Turning a knob on a transformer's front must turn a switch rotor behind the wall, through a fixed bush with a 6 mm bore, with up to 1.2 N m when the user forces an end stop. Counted outward from the wall's inner face, the bush runs from -5.1 to +7.2 mm; the rotor has a seat from -5.9 to -12.6 mm, round and at least 6.4 mm wide as far as -7.1 mm and D-shaped beyond, with its flat 1.64 mm from the axis, and the knob has a 6 mm bore from 9.5 to 19.5 mm with a radial M3 set screw at 14.5 mm. Pushing or pulling the knob may shift the rotor by no more than 0.3 mm, the rotor's flat and the set screw lie on the same side, and 3,000 are needed a year.

Everything on this shaft is round except two flats, so it is turned from free-cutting brass bar and both flats are milled in one set-up, which also lines them up.

It is 5.96 mm in diameter, 0.04 mm under the bore, and 31.4 mm long. The flats lie 1.5 mm from the axis: one 5.5 mm long for the rotor's seat, one 8 mm long under the set screw. They are the weakest sections, with a shear stress of about 54 MPa at 1.2 N m, which brass bar stands.

Two grooves, 0.75 mm wide and 5 mm in diameter, take standard retaining clips, one at each end of the bush. With 0.7 mm clips the shaft can move 0.2 mm endwise. At the grooves the shear stress is 16 x 1,200 / (π x 5³) = 49 MPa. Both ends have a 0.4 mm chamfer to lead into rotor and knob.

The part in build123d (millimetres):

```python
"""Selector shaft."""

from build123d import *

UP = (Align.CENTER, Align.CENTER, Align.MIN)
KNOB_GAP = 7.5
INSERT_L = 10
INSERT_Z = 2
SHAFT_D = 6
SHAFT_PLAY = 0.04
SHAFT_FLAT = 1.5
SHAFT_CHAMFER = 0.4
CLIP_D = 5
CLIP_GAP = 0.1
GROOVE_W = 0.75
BUSH_L = 7.2
COLLAR_H = 3
RIM_H = 0.6
LID_T = 1.52
ROTOR_SEAT = 6.5
LID_Z = -COLLAR_H - LID_T  # this and the next two lines count from the inside of the front wall
GROOVES = (LID_Z - RIM_H - GROOVE_W, BUSH_L + CLIP_GAP)
SHAFT_ENDS = (GROOVES[0] - ROTOR_SEAT, KNOB_GAP + INSERT_Z + INSERT_L - 0.5)
FLAT_L = (ROTOR_SEAT - 1, 8)


def turned(*steps, start=0, bore=0):
    """A round piece from (diameter, length) steps, upward from start."""
    with BuildPart() as piece:
        for d, length in steps:
            with Locations((0, 0, start)):
                Cylinder(d / 2, length, align=UP)
            start += length
        if bore:
            Hole(bore / 2, 100)
    return piece.part


rear, front = SHAFT_ENDS
with BuildPart() as shaft:
    add(turned((SHAFT_D - SHAFT_PLAY, front - rear), start=rear))
    chamfer(shaft.edges().filter_by(GeomType.CIRCLE), SHAFT_CHAMFER)
    for z in GROOVES:
        add(turned((SHAFT_D, GROOVE_W), start=z, bore=CLIP_D), mode=Mode.SUBTRACT)
    for z, length in zip(SHAFT_ENDS, FLAT_L):
        with Locations((-SHAFT_FLAT - 1, 0, z)):
            Box(2, SHAFT_D, 2 * length, mode=Mode.SUBTRACT)

result = shaft.part
```
